Inside a pool robot's flooded hull, one box keeps the drive motors, lithium battery and electronics dry at 3 m depth; a cover closes it at z = 120, and it must hold 0.5 bar from inside. Axes: x left, y rear, z up from the floor, mm. The hull leaves x ±140 and y −140 to −10, widening above z = 100 to y −148 to 0. Its sockets for four feet, 8.1 mm wide, are at (±100, −118) and (±100, −32), z = 24.3. Between them a ballast plate with its screw heads reaches up to z = 36.4. Two 36 mm gearmotors, 66 long, lie along x at y = −110.5, z = 83.7, faces outward at x = ±112.9, each with four M3 holes on 28 mm, a 12 mm pilot and an 8 mm shaft in an 8 x 16 x 5 lip seal. Their face screws come from the wet side, each on a bonded sealing washer 7 mm wide. The battery measures 113 x 68 x 39. 30,000 boxes a year.

Pressure on the cover sets the rim. Inside the seal line, 235 x 121 mm, 0.5 bar pushes with 1,420 N. Eighteen screw bosses share that at 79 N each, and gussets tie them to the wall so that the 11 mm flange doesn't roll. A relief valve in the cover opens only at 0.6 bar; by then the push is 1,710 N, or 95 N a boss. A 2.3 mm groove takes a 3 mm cord, squeezed by 0.7 mm.

The box is 234 x 120 mm with 3.6 mm walls. The motors lie in front of the battery, which sits low between thin ribs; four posts beside it take a clamp.

Each motor needs a square seat, but the walls have draft. Two flat lands inside, and a pad outside, give 4.4 mm of parallel wall for the face screws. A boss on the pad holds the lip seal.

Injection moulded PC-ABS of grade V0 resists flame next to lithium cells. One slide a side forms the seal bore and screw holes. Four feet under the floor take screws from below, and no hole goes through it.

The model, in CadQuery:

```python
"""Dry box."""

import math
import cadquery as cq

DRAFT = 1
LEAST_DRAFT = 0.55
HULL_R = 1.8
ROOT_R = 0.7
SMALL, LARGE = 2.9, 3.5  # thread-forming screws
PILOT = {SMALL: 2.3, LARGE: 2.7}
BOSS = {SMALL: 6.2, LARGE: 7.4}
TOOTH_PITCH = 13.2
WHEEL_TEETH = 34
WHEEL_R = WHEEL_TEETH * TOOTH_PITCH / (2 * math.pi)
BELT = 3.2
CLEAT = 4
WHEEL_Y, WHEEL_Z = -158, WHEEL_R + BELT / 2 + CLEAT
MODULE = 1.5
RING_TEETH = 82
PINION_TEETH = 18
GEAR_CENTRES = MODULE * (RING_TEETH - PINION_TEETH) / 2
MOTOR_ANGLE = 8
MOTOR_Y, MOTOR_Z = WHEEL_Y + GEAR_CENTRES * math.cos(math.radians(MOTOR_ANGLE)), WHEEL_Z + GEAR_CENTRES * math.sin(math.radians(MOTOR_ANGLE))
BOX_HALF, BOX_FRONT, BOX_REAR, BOX_Z, BOX_TOP, BOX_WALL, BOX_FLANGE = 117, -135, -15, 38, 120, 3.6, 11
BOX_FEET, BOX_FOOT_Z = ((100, -118), (100, -32)), 24.3
BOX_SCREW_PITCH, END_SCREW_PITCH = 35, 20  # the pair at each end stands clear of the motor's pad
END_SCREWS = [(BOX_FRONT + BOX_REAR + way * END_SCREW_PITCH) / 2 for way in (-1, 1)]
BOX_SCREWS = [(k * BOX_SCREW_PITCH, y) for k in range(-2, 3) for y in (BOX_FRONT - 7, BOX_REAR + 7)] + [
    (side * (BOX_HALF + out), y) for side in (1, -1) for out, y in ((3.5, BOX_FRONT - 3.5), *((7, y) for y in END_SCREWS), (3.5, BOX_REAR + 3.5))]
GROOVE = 3.9
GROOVE_DEPTH = 2.3
GROOVE_OUT = 0.7
MOTOR_SEAT = 112.9
MOTOR_PAD = 117.3
MOTOR_PCD = 28
MOTOR_PILOT = 12
SEAL_D, SEAL = 16, 5  # radial shaft seal 8 x 16 x 5
BATTERY, BATTERY_Y = (113, 68, 39), -54.5
CLAMP_SCREWS, CLAMP_Z = [(x, y) for x in (-70, 70) for y in (-15, 15)], 53


def both(places):
    """Places on the left side, with their twins on the right."""
    return [(side * x, *rest) for x, *rest in places for side in (1, -1)]


def post(x, y, root, tip, d, draft=DRAFT):
    """An upright boss, d across at its tip."""
    height = abs(tip - root)
    root_r = d / 2 + height * math.tan(math.radians(draft))
    return cq.Solid.makeCone(root_r, d / 2, height, cq.Vector(x, y, root), cq.Vector(0, 0, tip - root))


def pin(x, y, start, end, d):
    return cq.Solid.makeCylinder(d / 2, end - start, cq.Vector(x, y, start))


def bore(x, y, mouth, floor, d):
    """A cored hole with the least draft, d across at its floor."""
    return post(x, y, mouth, floor, d, LEAST_DRAFT)


def pilot(x, y, mouth, floor, screw_d):
    """The cored hole for a thread-forming screw; it has its size 6 mm in."""
    return bore(x, y, mouth, floor, PILOT[screw_d] - 2 * (abs(floor - mouth) - 6) * math.tan(math.radians(LEAST_DRAFT)))


def oblong(length, width, r):
    sketch = cq.Sketch().rect(length, width)
    return sketch.vertices().fillet(r) if r else sketch


def block(x0, x1, y0, y1, root, tip, r=0, draft=0.0):
    """A block with corners r that has these sizes at its root, and narrows toward its tip by the draft."""
    length, width, less = abs(x1 - x0), abs(y1 - y0), abs(tip - root) * math.tan(math.radians(draft))
    base = oblong(length, width, r)
    if draft:
        end = oblong(length - 2 * less, width - 2 * less, r and r - less)
        solid = cq.Workplane("XY").placeSketch(base, end.moved(cq.Location(cq.Vector(0, 0, tip - root)))).loft(ruled=True)
    else:
        solid = cq.Workplane("XY").placeSketch(base).extrude(tip - root)
    return solid.translate(((x0 + x1) / 2, (y0 + y1) / 2, root))


def turned(*points):
    """A ring about z from its section, as (r, z)."""
    return cq.Workplane("XZ").polyline(points).close().revolve(360, (0, 0), (0, 1)).val()


def at_height(z, out):
    """Selects the level edges at z that lie within the box's outline, grown by out."""
    return cq.selectors.BoxSelector(
        (-BOX_HALF - out, BOX_FRONT - out, z - 0.1), (BOX_HALF + out, BOX_REAR + out, z + 0.1), boundingbox=True)


def box_plan(out, root, tip, draft=0.0):
    return block(-BOX_HALF - out, BOX_HALF + out, BOX_FRONT - out, BOX_REAR + out, root, tip, 7.5 + out, draft)


def motor_holes():
    return [(MOTOR_PCD / 2 * math.cos(math.radians(a)), MOTOR_PCD / 2 * math.sin(math.radians(a))) for a in range(45, 360, 90)]


def seal_boss():
    return turned((0, -1), (10.35, -1), (10.2, SEAL + 0.5), (0, SEAL + 0.5))


def shaft_passage(wall):
    """Bore for the lip seal over z = 0, and holes for a motor's pilot and face screws through the wall under it."""
    bore = turned((0, -wall - 0.5), (MOTOR_PILOT / 2 + 0.1, -wall - 0.5), (MOTOR_PILOT / 2 + 0.1, 0), (SEAL_D / 2 - 0.04, 0), (SEAL_D / 2 - 0.04, SEAL), (SEAL_D / 2 + 0.5, SEAL + 1), (0, SEAL + 1))
    return [bore, *(pin(x, y, -wall - 0.5, 1, 3.3) for x, y in motor_holes())]


def outward(side, y, z, x):
    """A frame on the left (1) or right (-1) side with z pointing outward."""
    return cq.Plane(origin=(side * x, y, z), xDir=(0, 1, 0), normal=(side, 0, 0)).location


def gusset(x, y):
    """The web from the wall to a screw's boss."""
    wall_x = max(7.5 - BOX_HALF, min(x, BOX_HALF - 7.5))
    wall_y = max(BOX_FRONT + 7.5, min(y, BOX_REAR - 7.5))
    reach = math.hypot(x - wall_x, y - wall_y)
    plane = cq.Plane(origin=(wall_x, wall_y, BOX_TOP - 3), xDir=(x - wall_x, y - wall_y, 0), normal=(0, 0, 1))
    return (
        cq.Workplane(plane)
        .moveTo((5 + reach) / 2, 0).rect(reach - 5, 2 * 1.3)
        .workplane(offset=-9.5)
        .moveTo((5 + reach - 0.2) / 2, 0).rect(reach - 0.2 - 5, 2 * 1.2)
        .workplane(offset=-13.5)
        .moveTo(6, 0).rect(2, 2 * 1.05)
        .loft(ruled=True)
    )


floor = BOX_Z + BOX_WALL
box = (
    box_plan(0, BOX_TOP, BOX_Z, LEAST_DRAFT)
    .union(box_plan(BOX_FLANGE, BOX_TOP, BOX_TOP - 3.6, DRAFT))
    .union(box_plan(BOX_FLANGE - 0.2, BOX_TOP - 3.6, BOX_TOP - 4, 88))
    .union(box_plan(6, BOX_TOP - 3, BOX_TOP - 5.7, 40))  # keeps the wall's thickness under the seal's groove
)
box = box.edges(at_height(BOX_TOP - 5.7, 1)).fillet(HULL_R)
for x, y in BOX_SCREWS:  # each boss has a gusset to the wall
    box = box.union(post(x, y, BOX_TOP - 1, BOX_TOP - 12.5, BOSS[SMALL])).union(gusset(x, y))
for x, y in both(BOX_FEET):
    box = box.union(post(x, y, BOX_Z + 1, BOX_FOOT_Z, BOSS[LARGE] + 0.6))
box = box.edges(at_height(BOX_Z, -5)).fillet(ROOT_R)

pads = [outward(side, MOTOR_Y, MOTOR_Z, MOTOR_PAD) for side in (1, -1)]
for pad in pads:
    box = box.union(post(0, 0, -3, 0, 36, 10).moved(pad)).union(seal_boss().moved(pad))

box = box.cut(box_plan(-BOX_WALL, BOX_TOP, floor, LEAST_DRAFT))
box = box.edges(at_height(floor, 0)).fillet(HULL_R)

for u, _ in motor_holes()[:2]:  # two lands without draft seat each motor square
    for side in (1, -1):
        box = box.union(block(side * MOTOR_SEAT, side * (BOX_HALF - 2), MOTOR_Y + u - 3, MOTOR_Y + u + 3, MOTOR_Z - 15, MOTOR_Z + 13.5))
for x, y in CLAMP_SCREWS:
    box = box.union(post(x, BATTERY_Y + y, floor - 1, CLAMP_Z, BOSS[SMALL]))
for x in (-BATTERY[0] / 2 - 1.1, BATTERY[0] / 2 + 1.1):
    box = box.union(block(x - 0.9, x + 0.9, BATTERY_Y - 25, BATTERY_Y + 25, floor - 1, floor + 6, draft=DRAFT))
for y in (BATTERY_Y - BATTERY[1] / 2 - 1.1, MOTOR_Y):
    box = box.union(block(-105, 105, y - 0.9, y + 0.9, floor - 1, floor + 6, draft=DRAFT))
for x in (-35, 35):
    box = box.union(block(x - 0.9, x + 0.9, BATTERY_Y + BATTERY[1] / 2 + 0.1, BOX_REAR - 2.4, floor - 1, floor + 12, draft=0.6))

groove = box_plan(GROOVE_OUT + GROOVE / 2, BOX_TOP + 1, BOX_TOP - GROOVE_DEPTH).cut(
    box_plan(GROOVE_OUT - GROOVE / 2, BOX_TOP + 2, BOX_TOP - 5))
box = box.cut(groove)
box = box.edges(at_height(BOX_TOP - GROOVE_DEPTH, 5)).fillet(ROOT_R)

for pad in pads:
    for hole in shaft_passage(MOTOR_PAD - MOTOR_SEAT):
        box = box.cut(hole.moved(pad))
for x, y in BOX_SCREWS:
    box = box.cut(pilot(x, y, BOX_TOP + 1, BOX_TOP - 11, SMALL))
for x, y in both(BOX_FEET):
    box = box.cut(pilot(x, y, BOX_FOOT_Z - 1, BOX_Z - 1, LARGE))
for x, y in CLAMP_SCREWS:
    box = box.cut(pilot(x, BATTERY_Y + y, CLAMP_Z + 1, floor + 1, SMALL))

result = box
```
